- Holds the pose of a figure's left arm inside a springy corrugated tube.
- Datum: the tube's shoulder end. The tube has a 14.1 mm bore and is 105.4 mm long.
- Displayed shape, in order: 6.8 mm straight; 18° over 20.4 mm, 57° from down toward the front; 6.8 straight; 15° over 61.2, 94° round the same way; 10.2 straight.
- Shoulder: a 2.4 mm bore on the axis, back to −23 mm.
- Hand: a cap with a 1 mm floor, its back 3 mm past the tube. It has a 2.4 mm hole on the axis and another 6.5 mm across, 85° from down toward the front, and 8 mm square to that, upward. A ring, 1 mm thick, stands 3 mm off the axis; its 8 mm hole starts 2.15 mm above the cap's back.
- Resists 120 N·mm of spring-back and 15 of weight, yet bends by hand. Both end bores flare at 40 mm radius. The wire is glued with epoxy in the straight part of each, from −23 to −3 mm at the shoulder and for 6 mm behind the cap's back at the hand, and under its hook.
- 50 a year.

The wire has to yield under a hand and stay put under 135 N·mm. In annealed mild steel, 2 mm gives 235 × 2³ / 6 = 313 N·mm. At 1.5 mm it would give 132 and the arm would drift.

It is bent to the displayed shape before assembly, so every figure starts in the same pose. Over the flared bores the strain stays near 1 / 41 = 2.4%. Even so, it will fatigue in the end.

A straight tail fills the shoulder's bore to its inner end. Epoxy takes up the 0.2 mm all round it; unglued, the plain tail could turn there or slide out. At the hand, three bends of 3 mm radius take the wire through the ring and back through the cap's second hole. Its tip stands 2.5 mm behind the cap, 0.5 mm short of the tube's end. The hook traps the ring and keeps the cap from turning.

The other end stays straight, so ring, cap and tube all thread on from there. Both ends are chamfered 0.3 mm, and the wire is painted black because the tip shows.

The part in CadQuery (millimetres):

```python
"""Left arm wire."""

from math import cos, radians, tan
import cadquery as cq

torso_d = 73
rib_pitch = 3.4
left_runs = [(2, 0, 0), (6, 18, -57), (2, 0, 0), (18, 15, -94), (3, 0, 0)]
right_runs = [(2, 0, 0), (17, 55, 68), (14, 0, 0)]
boss_t = 3
arm_wire_d = 2
hook_r = 3
wire_chamfer = 0.3
saddle_t = 0.5
stem_l = 19
cap_wall = 1
hand_turns = {1: -85, -1: -115}  # the way each wire hook lies
hook_x, hook_y, hook_tip = 6.5, -8, 2.5  # where the wire's tip comes back out of a hand cap
pull_nose_r = 8.5
pull_hole_d = 8
pull_hole_at = 5
pull_swings = {1: -17, -1: 10}


def rounded(corners):
    """Lines and arcs through corners, each a point and the radius there."""
    points = [cq.Vector(point) for point, _ in corners]
    edges, at = [], points[0]
    for before, here, after, (_, radius) in zip(points, points[1:], points[2:], corners[1:]):
        way_in, way_out = (here - before).normalized(), (after - here).normalized()
        back = radius * tan(way_in.getAngle(way_out) / 2)
        start, end = here - way_in * back, here + way_out * back
        if (start - at).Length > 1e-5:
            edges.append(cq.Edge.makeLine(at, start))
        edges.append(cq.Edge.makeTangentArc(start, way_in, end))
        at = end
    return edges + [cq.Edge.makeLine(at, points[-1])]


def bent_wire(corners, diameter):
    path = cq.Wire.assembleEdges(rounded(corners))
    start, ahead = cq.Vector(corners[0][0]), cq.Vector(corners[1][0])
    return (
        cq.Workplane(cq.Plane(origin=start, normal=ahead - start))
        .circle(diameter / 2)
        .sweep(path, transition="transformed")
    )


arm_runs = {1: left_runs, -1: right_runs}
shoulder_r = torso_d / 2 + saddle_t
tube_start = shoulder_r + cap_wall + boss_t


def turned(axis, angle):
    return cq.Location((0, 0, 0), axis, angle)


def along(runs, ribs):
    """The place so many ribs along a conduit: z along it, x the side that is down at the shoulder."""
    place = cq.Location()
    for count, bend, roll in runs:
        part = max(0, min(ribs, count))
        if bend:
            radius = count * rib_pitch / radians(bend)
            place = (
                place
                * turned((0, 0, 1), roll)
                * cq.Location((radius, 0, 0))
                * turned((0, 1, 0), bend * part / count)
                * cq.Location((-radius, 0, 0))
                * turned((0, 0, 1), -roll)
            )
        else:
            place = place * cq.Location((0, 0, part * rib_pitch))
        ribs -= count
    return place


def rib_count(runs):
    return sum(count for count, _, _ in runs)


def arm_corners(runs):
    """Corner and radius of each bend of a conduit."""
    corners = []
    for k, (count, bend, _) in enumerate(runs):
        if bend:
            radius = count * rib_pitch / radians(bend)
            corner = cq.Location((0, 0, radius * tan(radians(bend / 2))))
            corners.append((along(runs, rib_count(runs[:k])) * corner, radius))
    return corners


def arm_end(side):
    """The back of a hand cap, seen from the start of its conduit; x is the way that the wire passes the ring pull."""
    end = along(arm_runs[side], rib_count(arm_runs[side]))
    return end * cq.Location((0, 0, boss_t)) * turned((0, 0, 1), hand_turns[side])


def pull_hole_z(side):
    """Height of a ring pull's nose hole when its nose stands on the cap's floor."""
    return cap_wall + pull_nose_r - (pull_nose_r - pull_hole_at) * cos(radians(pull_swings[side]))


def arm_wire_path(side):
    """From the end of the shoulder cap's stem along the conduit, through the ring pull's nose, and back out of the hand cap."""
    loop_z = pull_hole_z(side) - (pull_hole_d - arm_wire_d) / 2
    turns = [(0, 0, loop_z), (hook_x, 0, loop_z), (hook_x, hook_y, loop_z), (hook_x, hook_y, -hook_tip)]
    hook = [(arm_end(side) * cq.Location(turn), hook_r) for turn in turns]
    tail = cq.Location((0, 0, shoulder_r - stem_l - tube_start))
    return [(place.toTuple()[0], radius) for place, radius in [(tail, 0), *arm_corners(arm_runs[side]), *hook]]


side = 1

result = bent_wire(arm_wire_path(side), arm_wire_d).faces("%PLANE").edges().chamfer(wire_chamfer)
```
